The outer wall and roof of a mower's welded petrol tank, of about 20 litres, are wanted as one part. Take x from the machine's middle, negative to the right, y rearward and z up from the axle. The tank's floor has its top at z = 171 and its outer edge at x = -380. The inner wall ends at x = -262, z = 608. End plates close the tank at y = 284 and y = 622, and a band is welded round the outside at mid-length. A filler neck of 56 mm diameter stands on the roof at x = -322, y = 520. A spiked roller turns beyond x = -444. The fuel sloshes on slopes and jolts to about three times its weight. The machine is built 100 times a year.

Folding wall and roof from one sheet removes the long seam between them, where a weld would be most exposed. I choose 2.5 mm aluminium 5052: it resists petrol and rain bare, folds at 8 mm inside radius and welds to the other walls.

The wall starts on the floor at x = -374, leans out to -394 at z = 400 and comes back to -382 at the roof. This shallow crease gains some volume and splits the tall flat into two panels of about 230 and 208 mm, which drum less. It stays 50 mm from the roller.

A full tank presses with 3.2 kPa at the floor. On a 338 × 230 mm panel that bends the sheet to about 13 MPa, or 40 MPa on a jolt. The filler's hole is 56.4 mm, so the neck drops in before welding.

The part in CadQuery (millimetres):

```python
"""Fuel tank skin."""

import cadquery as cq

FLOOR_Z = 130
TUB_T = 3
RAIL_TOP = FLOOR_Z - TUB_T
DECK_T = 5
DECK_Z = RAIL_TOP + DECK_T
HOOP_D = 30
TRAY_T = 3
TRAY_Z = DECK_Z + HOOP_D + TRAY_T
TANK_T = 2.5
TANK_BASE_T = 6
FUEL_Y, FUEL_IN, FUEL_TOP, FUEL_BELLY = (284, 622), -220, 608, (-394, 400)
FUEL_Z = TRAY_Z + TANK_BASE_T
FUEL_BACK = [(-262, FUEL_TOP), (-262, 425), (FUEL_IN, 385), (FUEL_IN, FUEL_Z)]  # the tank's inner wall; the roof ends at its first point
FUEL_SKIN = [(-374, FUEL_Z), FUEL_BELLY, (-382, FUEL_TOP), FUEL_BACK[0]]
FILLER_AT = (-322, 520)
FILLER_D = 56
BEND_R = 8
Z = cq.Vector(0, 0, 1)


def beside(points, t):
    """The line that runs t to the left of a line of points."""
    spots = [cq.Vector(*p) for p in points]
    left = [Z.cross(b - a).normalized() for a, b in zip(spots, spots[1:])]
    return [
        (p + (a + b) * (t / (1 + a.dot(b)))).toTuple()[:2]
        for p, a, b in zip(spots, [left[0], *left], [*left, left[-1]])
    ]


outer = FUEL_SKIN[::-1]
inner = beside(outer, TANK_T)

skin = (
    cq.Workplane("XZ", origin=(0, FUEL_Y[1], 0))
    .polyline(outer + inner[::-1])
    .close()
    .extrude(FUEL_Y[1] - FUEL_Y[0])
)

# the bends
for points, r in ((inner, BEND_R), (outer, BEND_R + TANK_T)):
    for x, z in points[1:-1]:
        corner = cq.selectors.NearestToPointSelector((x, sum(FUEL_Y) / 2, z))
        skin = skin.edges("|Y").edges(corner).fillet(r)

# the filler hole
filler = (
    cq.Workplane("XY", origin=(*FILLER_AT, FUEL_TOP))
    .circle((FILLER_D + 0.4) / 2)
    .extrude(-TANK_T)
)

result = skin.cut(filler)
```
